If a dispensing robot's axis overruns, its carriage hits a polyurethane buffer. This part holds the buffer on the axis's mounting plate.

Datum: the plate's face, below the buffer's axis.

- Buffer: 10 mm across, its axis 20 mm above the plate and parallel to it, on an M4 stud 6 mm long.
- Plate: two M4 threads, 7.5 mm to each side of the buffer's axis, 12 mm deep.
- Load: about 600 N along the buffer's axis when a loaded table arrives at full speed.
- Room: 14 mm to each side of the axis, 14 mm behind the buffer's seat, 25.8 mm above the plate.
- The same part must serve either end of an axis.
- 1,400 a year.

The push acts 20 mm above the plate, so the block wants to tip: 600 N × 20 mm = 12 N m. With the screws in the middle of a 12 mm base, the lever to its edge is 6 mm. That makes 2,000 N, or 1,000 N for each M4 screw, which a tightened screw can hold.

The block is 6061, milled from bar: 12 × 26 × 25 mm. The 25 mm height backs the whole buffer, whose top edge lies at 25 mm. The width leaves 1.5 mm outside each 8 mm counterbore.

The counterbores are 4.5 mm deep and hide the screw heads. Long screws pass down through the block, so most of its height is clamped.

The buffer's M4 thread runs right through. The block is symmetrical, so it can face either way, and one pattern serves both ends.

The model, in CadQuery:

```python
"""Stop block."""

import cadquery as cq

SIDES = (-1, 1)
CLEAR = {3: 3.4, 4: 4.5, 5: 5.5, 6: 6.6, 8: 9}
COUNTERBORE = {3: 6.5, 4: 8, 5: 10, 6: 11, 8: 14.5}
BUFFER_Z = 20
STOP_T, STOP_W, STOP_H, STOP_SCREW_Y, STOP_SINK = 12, 26, 25, 7.5, 4.5

# Counterbored holes for cap screws.
stop = (
    cq.Workplane("XY")
    .box(STOP_T, STOP_W, STOP_H, centered=(True, True, False))
    .faces(">Z")
    .workplane(origin=(0, 0, STOP_H))
    .pushPoints([(0, s * STOP_SCREW_Y) for s in SIDES])
    .cboreHole(CLEAR[4], COUNTERBORE[4], STOP_SINK)
)

tapped = (
    cq.Workplane("YZ", origin=(0, 0, BUFFER_Z))
    .circle(4 / 2)
    .extrude(STOP_T / 2, both=True)
)

result = stop.cut(tapped)
```
